Please design the body of a magnetic bench rack for PCR tubes. Datum: centre of the underside, x along the rack, z up.

- Sixteen tubes stand upright at 9 mm pitch, x = ±4.5 to ±31.5, y = ±7.25, tips at z = 4.6. Each is 21 mm long, rim 7 mm, barrel 6.0 mm; the last 11 mm is a 17° included cone with an R1.57 tip.
- Behind each tube sits a 7 x 3 mm disc magnet. Its pole face is centred at y = ±4.61, z = 12.1, and faces outward, tilted 8.5° upward. Magnets go in from the sides.
- Capping presses any tube down with 70 N. The rack must not tip, nor the tube wedge.
- Tubes must be visible from the side.
- Limits: 85 x 35 x 25 mm, 85 g.
- Water, soap, 70% ethanol; 4 to 80 °C.

We make 1,000 a year on vertical mills, without taper cutters.

The body must hold tubes and magnets a fraction of a millimetre apart without disturbing the field, so I mill it from aluminium 6061-T6 and anodise it.

An I-section leaves the tubes in view and weighs 75 g. The web is 14.5 mm thick, so its faces pass through the tube axes. The flat underside of the 75 x 30 mm base reaches at least 2 mm beyond every tube rim, so a push straight down can't tip it.

Each well has a 6.3 mm bore, a 17° cone and an R1.65 seat sunk 1.4 mm into the base. The tip lands first and the cone stays about 0.07 mm clear, so a tube of nominal size can't wedge. Ball mills can cut cone and seat in one run.

The magnet pockets are 7.2 mm across, which leaves 0.1 mm all round for epoxy, and lean 8.5°. Their flat floors set the pole faces 0.1 mm behind the cone. A 4 mm recess in each floor takes surplus glue. The flange's underside, at z = 17, lies just above the path of the tilted pocket cutter.

The part in FreeCAD (millimetres):

```python
"""Body."""

import FreeCAD as App
import Part
from FreeCAD import Vector
from math import cos, radians, sin, tan

LENGTH = 75
HEIGHT = 22
BASE_WIDTH = 30
BASE_THICK = 6
FLANGE_WIDTH = 26
FLANGE_THICK = 5
CORNER_R = 4
BEVEL = 0.8  # round the top, at the wells' mouths and along the base
EDGE_BREAK = 0.5  # the other outer edges
ROOT_R = 0.2  # in the channels' inside corners
FLANGE_Z = HEIGHT - FLANGE_THICK
PER_ROW = 8
PITCH = 9
ROW_GAP = 14.5  # also the web's thickness: its faces lay half of each cone open
BORE_D = 6.3
CONE_ANGLE = 17  # included, as on the tube
SEAT_R = 1.65  # seat and cone clear a tube 0.2 by 0.07 a side
SEAT_DEPTH = 1.4  # below the channel's floor
ROW_Y = ROW_GAP / 2
LEAN = radians(CONE_ANGLE / 2)
SEAT_FLOOR_Z = BASE_THICK - SEAT_DEPTH
APEX_Z = SEAT_FLOOR_Z + SEAT_R - SEAT_R / sin(LEAN)  # of the cone, which runs smoothly into the seat
CONE_TOP_Z = APEX_Z + BORE_D / 2 / tan(LEAN)
MAGNET_D = 7  # reaches down to the level of 23 microlitres
MAGNET_THICK = 3
MAGNET_Z = 12.1
POLE_GAP = 0.1  # of the whole pole face behind the cone
POCKET_D = MAGNET_D + 0.2  # 0.1 of epoxy all round
SUMP_D, SUMP_DEPTH = 4, 0.5  # in the pocket's floor, for surplus epoxy
POLE_Y = ROW_Y - (MAGNET_Z - APEX_Z) * tan(LEAN) - POLE_GAP / cos(LEAN)
COLUMNS_X = [(i - (PER_ROW - 1) / 2) * PITCH for i in range(PER_ROW)]


def rounded_plate(width, thick, z):
    """A plate of the full length with round corners, its underside at z."""
    plate = Part.makeBox(LENGTH, width, thick, Vector(-LENGTH / 2, -width / 2, z))
    return plate.makeFillet(CORNER_R, [e for e in plate.Edges if e.BoundBox.ZLength > thick / 2])


def well_cavity():
    """The room of one well: countersink, bore, cone and round seat."""
    bore = BORE_D / 2

    def seat_point(angle):
        return Vector(SEAT_R * sin(angle), 0, SEAT_FLOOR_Z + SEAT_R * (1 - cos(angle)))

    sweep = radians(90 - CONE_ANGLE / 2)
    seat = Part.Arc(seat_point(0), seat_point(sweep / 2), seat_point(sweep)).toShape()
    sides = Part.makePolygon([
        seat_point(sweep),
        Vector(bore, 0, CONE_TOP_Z),
        Vector(bore, 0, HEIGHT - BEVEL),
        Vector(bore + BEVEL, 0, HEIGHT),
        Vector(0, 0, HEIGHT),
        seat_point(0),
    ])
    profile = Part.Face(Part.Wire([seat] + sides.Edges))
    return profile.revolve(Vector(0, 0, 0), Vector(0, 0, 1), 360)


def edges_at(shape, z):
    """The edges whose centres lie at height z."""
    return [e for e in shape.Edges if abs(e.CenterOfMass.z - z) < 1e-4]


# Base, web and flange
base = rounded_plate(BASE_WIDTH, BASE_THICK, 0)
web = Part.makeBox(LENGTH, ROW_GAP, FLANGE_Z - BASE_THICK, Vector(-LENGTH / 2, -ROW_Y, BASE_THICK))
flange = rounded_plate(FLANGE_WIDTH, FLANGE_THICK, FLANGE_Z)
body = base.fuse([web, flange]).removeSplitter()

# Chamfers round the underside, the two channels and the top; the facets at the base's corners are even chamfers
underside = edges_at(body, 0)
rims = [
    e for e in edges_at(body, BASE_THICK) + edges_at(body, FLANGE_Z)
    if abs(e.CenterOfMass.y) > ROW_Y + EDGE_BREAK
]
web_ends = edges_at(body, (BASE_THICK + FLANGE_Z) / 2)
body = body.makeChamfer(EDGE_BREAK, underside + rims + web_ends)
body = body.makeChamfer(BEVEL, edges_at(body, HEIGHT))

# Blends in the channels' inside corners
roots = [
    e for e in body.Edges
    if e.BoundBox.XLength > LENGTH / 2 and abs(abs(e.CenterOfMass.y) - ROW_Y) < ROOT_R
]
body = body.makeFillet(ROOT_R, roots)

# Straight bevels along the base, which run out in its round corners
for y in (-BASE_WIDTH / 2, BASE_WIDTH / 2):
    diamond = Part.makePolygon([
        Vector(-LENGTH / 2, y + BEVEL, BASE_THICK),
        Vector(-LENGTH / 2, y, BASE_THICK + BEVEL),
        Vector(-LENGTH / 2, y - BEVEL, BASE_THICK),
        Vector(-LENGTH / 2, y, BASE_THICK - BEVEL),
        Vector(-LENGTH / 2, y + BEVEL, BASE_THICK),
    ])
    body = body.cut(Part.Face(diamond).extrude(Vector(LENGTH, 0, 0)))

# Wells
well = well_cavity()
body = body.cut([well.translated(Vector(x, y, 0)) for x in COLUMNS_X for y in (-ROW_Y, ROW_Y)])

# Magnet pockets and their glue sumps
for diameter, amount in ((POCKET_D, ROW_Y), (SUMP_D, -SUMP_DEPTH)):
    cutters = []
    for side in (-1, 1):
        normal = Vector(0, side * cos(LEAN), sin(LEAN))
        floor = Vector(0, side * POLE_Y, MAGNET_Z) - normal * MAGNET_THICK
        for x in COLUMNS_X:
            cutters.append(Part.makeCylinder(diameter / 2, abs(amount), floor + Vector(x, 0, 0), normal * amount))
    body = body.cut(cutters)

result = body
Part.show(result)
```
